A reception robot has fixed arms for looks, and this is the piece from above the elbow to the wrist, the same for left and right. Its datum is the middle of the joint with the upper sleeve, a round shell end of 68 mm diameter just above; inside that, a steel foot holds the piece with two M5 screws from above, 6 mm ahead of and 20 mm behind the datum. The hand, 51 x 49 mm at its root, joins 88 ahead and 73 below, pointing 22 degrees above the horizontal, and is bonded on, centred by a 6 mm pin; visitors may hang 100 N on its tip, 195 ahead. We need 300 a year for indoor use.

The arm is a bent, closed body with only two joints, so it can be hollow and in one piece. Rotational moulding gives that from a simple tool, which suits a few hundred a year. PA6 is tough enough for a part that gets pulled.

The outline starts as a 68 mm round to match the sleeve, runs down past the elbow, 131 mm below the datum, and comes forward to a flat wrist face square to the hand. It is symmetrical about its upright plane, so both sides use it.

Nobody can reach inside to hold a nut. The top face therefore has two 7 mm holes for blind M5 rivet nuts, which grip 3 to 5.5 mm. The 5 mm wall suits them only if it is held: rotational moulding commonly strays by 20%, here 4 to 6 mm. The drawing must ask for 4.5 to 5.5 mm at the two holes, and each piece must be measured there before its nuts go in. The load turns the arm about the rear nut's edge: 100 N x 220 / 31 = 710 N on the front nut. That seat must be tested. A 6.1 mm hole in the wrist face takes the pin, which only centres the hand. The bond carries the load: 100 N x 107 mm = 10.7 N m, about 0.9 MPa at the edge of the 51 x 49 mm oval. PA6 is hard to glue, so the wrist face must be roughened and degreased first, and the bond must be tested with the 100 N on the hand's tip.

The part in CadQuery (millimetres):

```python
"""Forearm."""

import math
import cadquery as cq

ARM_WALL = 5
FOREARM = [(33, 30, -35, 30, 34), (34, 0, -34, 0, 34), (36, -36, -32, -26, 34), (40, -76, -31, -43, 34), (33, -112, -33, -52, 34), (2, -131, -39, -57, 33),
           (-38, -123, -49, -58, 30), (-80, -105, -70, -52, 26), (-124, -84, -104, -39, 23)]  # outer y, z; inner y, z; half width
CUFF_Y, CUFF_Z, CUFF_RISE = -88, -73, 22
CUFF_HOLE = 6.1
ARM_BOLTS = (-6, 20)
RIVET_NUT = (7, 10, 1, 14.5)  # M5: hole, head, its height, length behind it
X = cq.Vector(1, 0, 0)


def sin(degrees):
    return math.sin(math.radians(degrees))


def cos(degrees):
    return math.cos(math.radians(degrees))


def oval(a, b):
    disc = cq.Face.makeFromWires(cq.Wire.makeCircle(1, cq.Vector(0, 0, 0), cq.Vector(0, 0, 1)))
    return disc.transformGeometry(cq.Matrix([[a, 0, 0, 0], [0, b, 0, 0], [0, 0, 1, 0]])).outerWire()


def eased(rows):
    """A further row halfway between each two, on a smooth curve through them."""
    ends = [[2 * p - q for p, q in zip(rows[0], rows[1])], *rows, [2 * p - q for p, q in zip(rows[-1], rows[-2])]]
    halves = [[(9 * (b + c) - a - d) / 16 for a, b, c, d in zip(*ends[k:k + 4])] for k in range(len(rows) - 1)]
    return [row for pair in zip(rows, halves) for row in pair] + [rows[-1]]


def neighbours(rows):
    return zip([rows[0], *rows], rows, [*rows[1:], rows[-1]])


def limb(rows, inset):
    """A bent limb through ovals that reach from its outer to its inner line, in the upright plane along y."""
    ovals = [(cq.Vector(0, u, v), cq.Vector(0, s, t), half) for u, v, s, t, half in eased(rows)]
    sections = []
    for before, (outer, inner, half), after in neighbours(ovals):
        way = (outer - inner).normalized()
        normal = X.cross(way)
        run = abs((after[0] + after[1] - before[0] - before[1]).dot(normal)) / 2
        outer, inner = (p + way * (sense * inset / abs((after[i] - before[i]).normalized().dot(normal)))
                        for i, p, sense in ((0, outer, -1), (1, inner, 1)))
        plane = cq.Plane((outer + inner) * 0.5, way * -1, normal)
        section = oval((outer - inner).Length / 2, half - inset * math.hypot(1, (after[2] - before[2]) / run))
        sections.append(section.moved(cq.Location(plane)))
    return cq.Workplane(obj=cq.Solid.makeLoft(sections)).clean()


CUFF = cq.Plane((0, CUFF_Y, CUFF_Z), (1, 0, 0), (0, -cos(CUFF_RISE), sin(CUFF_RISE)))


def forearm_body(inset=0):
    below = cq.Workplane("XY", origin=(0, 0, -200)).box(1800, 1800, 200 - inset, centered=(True, True, False))
    beyond = cq.Workplane(CUFF).workplane(offset=-inset).box(120, 90, 100 + inset, centered=(True, True, False))
    return limb(FOREARM, inset).intersect(below).cut(beyond)


def make_forearm():
    bolts = cq.Workplane("XY").pushPoints([(0, y) for y in ARM_BOLTS]).cylinder(16, RIVET_NUT[0] / 2)
    cuff_hole = cq.Workplane(CUFF).cylinder(16, CUFF_HOLE / 2)
    return forearm_body().cut(forearm_body(ARM_WALL)).cut(bolts).cut(cuff_hole)


result = make_forearm()
```
